- Purpose: holds the two walls of a drone's camera pod apart and parallel.
- Datum: the inner face of one wall; the other lies 30 mm away.
- Each wall is 2 mm thick with a 3.2 mm hole. An M3 × 8 screw enters from outside at either end, on the spacer's axis.
- The front spacer also stops the camera. At the highest tilt, 48 degrees, the edge of the lens ring comes to 2.5 mm from the spacer's axis, and must touch there.
- Load: screw tension, and light knocks from the lens ring.
- Outdoor use, in wet and dirt.
- 4,000 a year.

The stop sets the diameter: a surface 2.5 mm from the axis means a 5 mm round bar. Turned aluminium 6061-T6 keeps it light and takes a direct thread, with 1 mm of wall round the M3.

Length is 30 mm, the distance between the walls. An 8 mm screw through a 2 mm wall enters by 6 mm, so each end is threaded 9 mm deep in an 11.5 mm hole. Tapping right through would mean 30 mm of thread for 12 mm of use; stopping short leaves 7 mm solid in the middle.

Both end faces have a 0.2 mm chamfer, and the piece is anodised black against the wet.

The part in build123d (millimetres):

```python
"""Cross spacer."""

from build123d import *

POD_INSIDE = 30
POST_D = 5
POST_CHAMFER = 0.2
SPACER_THREAD, SPACER_DRILL = 9, 11.5
LOW = (Align.CENTER, Align.CENTER, Align.MIN)
HIGH = (Align.CENTER, Align.CENTER, Align.MAX)

with BuildPart() as spacer:
    Cylinder(POST_D / 2, POD_INSIDE, align=LOW)
    chamfer(spacer.edges().filter_by(GeomType.CIRCLE), POST_CHAMFER)
    with Locations(Pos(0, 0, POD_INSIDE), Rot(180, 0, 0)):
        Cylinder(3 / 2, SPACER_THREAD, align=HIGH, mode=Mode.SUBTRACT)
        Cylinder(2.5 / 2, SPACER_DRILL, align=HIGH, mode=Mode.SUBTRACT)

result = spacer.part
```
